Three hard keys on top of a household robot act on small switches on a round circuit board, 66 mm across. Between them goes one part, which returns the keys, passes on the push and cushions the end of the stroke.

Heights are from the board's upper face, places from its centre:

- switches, 1.5 mm high, at (0, 0), (0, 23) and (0, −23)
- the keys' pushing faces rest at 3.0 mm; their stop feet hang at 1.6 mm and should land after 0.6 to 0.8 mm
- no key may rattle at rest
- lamps at (±11, 0) and six solder tails around (−17, −17), 0.8 mm high at 2.54 mm pitch, need openings
- two locating pegs, 2.9 mm across, at (±25, 0)
- a ring of the cover, 61 to 64 mm across, presses down to 0.8 mm

Needed: 300,000 a year. Finger grease and household cleaners reach it.

A return spring, a pusher and a buffer for three keys in one piece call for silicone, compression-moulded as a sheet with three domes. It keeps its spring over many presses and isn't harmed by grease or cleaners.

The sheet is 66 mm across and 0.9 mm thick. The cover's ring squeezes it by 0.1 mm, and the stop feet land on it after 0.7 mm. Holes of 3 mm locate it on the pegs, and three rectangular openings clear the lamps and the solder tails.

Each dome stands on a sloping web about 0.8 mm thick, which bends when the key is pressed. Its stem ends at 3.15 mm, 0.15 mm above the key's resting face, so every key is held up against its cover. The hollow's roof is moulded at 1.75 mm, 0.25 mm above the switch. The resting key pushes it down by 0.15 mm, which leaves 0.1 mm, so a resting key doesn't press the switch. The soft stem takes up what travel remains after the switch has closed.

Grooves in the underside, 2 mm wide and 0.3 mm deep, join the three hollows and run on from the middle one into both lamp openings. Without them the sheet would lie flat on the board all round each hollow and leave its air no way out: trapped air would stiffen the push, and suction could hold a key down. Above the grooves 0.6 mm of the sheet remains.

The part in FreeCAD (millimetres):

```python
"""Keypad."""

import FreeCAD as App
import Part
from FreeCAD import Vector

SIDES = (1, -1)  # left, right
KEY_BOARD_T, KEYPAD_T, KEY_FLANGE_Z, KEY_Y, KEY_PEG_X, KEY_LAMP_X = 1, 0.9, 82, 23, 25, 11
KEY_SEAT_Z = 78
KEY_BOARD_D = 66
KEY_HEADER = (-17, -17)


def both(points):
    """The points on the left, each followed by its mirror image on the right."""
    return [(side * x, y) for x, y in points for side in SIDES]


def centred(w, h, depth, at=(0, 0), r=0):
    """A block up from z = 0, centred on a point, with its upright edges rounded."""
    block = Part.makeBox(w, h, depth, Vector(at[0] - w / 2, at[1] - h / 2, 0))
    if r:
        upright = [e for e in block.Edges if abs(e.BoundBox.ZLength - depth) < 1e-4]
        block = block.makeFillet(r, upright)
    return block


def ring(profile, at=(0, 0)):
    """A profile (radius, z) turned about an upright axis."""
    points = [Vector(x, 0, z) for x, z in profile]
    face = Part.Face(Part.makePolygon(points + points[:1]))
    return face.revolve(Vector(0, 0, 0), Vector(0, 0, 1), 360).translated(Vector(*at, 0))


KEY_PLACES = [(0, 0), (0, KEY_Y), (0, -KEY_Y)]

top = KEY_FLANGE_Z - KEY_SEAT_Z - KEY_BOARD_T + 0.15  # the domes are pressed by the keys
dome = [(0, 0), (5.7, 0), (5.7, KEYPAD_T), (4.4, top - 0.7), (2, top - 0.6), (2, top), (0, top)]
hollow = [(0, 0), (4.9, 0), (4.9, 0.6), (3.8, 1.75), (0, 1.75)]

keypad = Part.makeCylinder(KEY_BOARD_D / 2, KEYPAD_T)
keypad = keypad.multiFuse([ring(dome, p) for p in KEY_PLACES]).removeSplitter()
for p in KEY_PLACES:
    keypad = keypad.cut(ring(hollow, p))

# over the lamps and the header's tails
for p in both([(KEY_LAMP_X, 0)]):
    keypad = keypad.cut(centred(5, 8, KEYPAD_T, p, 1))
keypad = keypad.cut(centred(5.4, 8, KEYPAD_T, KEY_HEADER, 1))

for x, y in both([(KEY_PEG_X, 0)]):
    keypad = keypad.cut(Part.makeCylinder(3 / 2, KEYPAD_T, Vector(x, y, 0)))

keypad = keypad.cut(centred(2, 2 * KEY_Y, 0.3))  # a vent groove joins the three hollows
keypad = keypad.cut(centred(2 * KEY_LAMP_X, 2, 0.3))  # and another leads from the middle one into the lamps' openings

result = keypad.removeSplitter()
Part.show(result)
```
